The pipetting probe of a slide stainer also senses liquid level by its capacitance, so it must be held without touching the metal slide that moves it up and down. Design what goes between them.

The aluminium slide is 28 mm tall with an upright 8.1 mm bore. An M4 set screw enters the bore from the side, 14 mm below the slide's top. The probe is a 2 mm steel tube that passes right through. Swaged on it is a fitting with an M4 male thread, 8 mm long, pointing down. Above the slide's top, a guide block stands 8 mm from the bore's axis.

Piercing septa loads the probe with roughly 10 N each way. If it strikes something, the drive can push it up with 150 N; it may slip then, but the holder must not break. Expect drops of buffer. 100 a year, and a technician changes probes on site.

It has to insulate, locate and let go easily. I turn it from acetal rod in two chuckings: it insulates, takes up hardly any water, and cuts a clean thread.

The shank is 8 mm in diameter and 18 mm long, so it reaches 4 mm past the set screw's axis. A collar, 11 mm across and 4 high, rests on the slide's top. It sets the height and takes the pull when the probe leaves a septum, and its 5.5 mm radius clears the guide block. The set screw holds the shank against the push.

A 2.1 mm bore guides the probe, leaving nearly 3 mm of plastic between it and the screw. The top is tapped M4, 9.5 mm deep, for the fitting. The tap's hole ends over 3 mm above the set screw, so the screw bears on the thick wall. A 150 N strike puts about 3 MPa on the thread: 150 N over half of π x 4 x 8 mm². To change a probe, the technician unscrews the fitting and leaves the holder in place.

CAD program (build123d, mm):

```python
"""Probe holder. Insulates the probe, which senses the liquid's level; z = 0 lies on the slide."""

from functools import cache
from build123d import *

PZ = (0, 0, 1)
ADD = Mode.ADD
CUT = Mode.SUBTRACT
PROBE_HOLDER_D, PROBE_COLLAR_D, PROBE_COLLAR_H, PROBE_TAP, NEEDLE_HOLE = 8, 11, 4, 9.5, 2.1


def facing(point, way):
    return Location(Plane(origin=point, z_dir=way))


PITCH = {3: 0.5, 4: 0.7, 5: 0.8, 6: 1, 8: 1.25, 12: 1.75}


def rods(points, way, d, length, mode=ADD):
    """Cylinders that run from the points along the way."""
    with Locations(*[facing(p, way) for p in points]):
        Cylinder(d / 2, length, align=(Align.CENTER, Align.CENTER, Align.MIN), mode=mode)


def rod(d, z, mode=ADD):
    """A cylinder on the z axis."""
    rods([(0, 0, z[0])], PZ, d, z[1] - z[0], mode)


def turned(*profile):
    """A solid of revolution about z from (radius, z) points."""
    with BuildPart(mode=Mode.PRIVATE) as body:
        with BuildSketch(Plane.XZ):
            with BuildLine():
                Polyline(*profile, close=True)
            make_face()
        revolve(axis=Axis.Z)
    return body.part


@cache
def tap_shape(d, depth):
    """A blind tapped hole: thread to depth, the core three pitches further, the drill's point."""
    core, floor = (d - PITCH[d]) / 2, depth + 3 * PITCH[d]
    return turned((0, 0), (d / 2, 0), (d / 2, -depth), (core, -depth), (core, -floor), (0, -floor - 0.6 * core))


def tapped(places, d, depth):
    with Locations(*places):
        add(tap_shape(d, depth), mode=CUT)


length, r, collar, top = 18, PROBE_HOLDER_D / 2, PROBE_COLLAR_D / 2, PROBE_COLLAR_H
with BuildPart() as part:
    add(turned((0, -length), (r - 0.4, -length), (r, 0.4 - length), (r, 0), (collar, 0), (collar, top - 0.5), (collar - 0.5, top), (0, top)))
    rod(NEEDLE_HOLE, (-length, top), CUT)
    tapped([Pos(0, 0, top)], 4, PROBE_TAP)

result = part.part
```
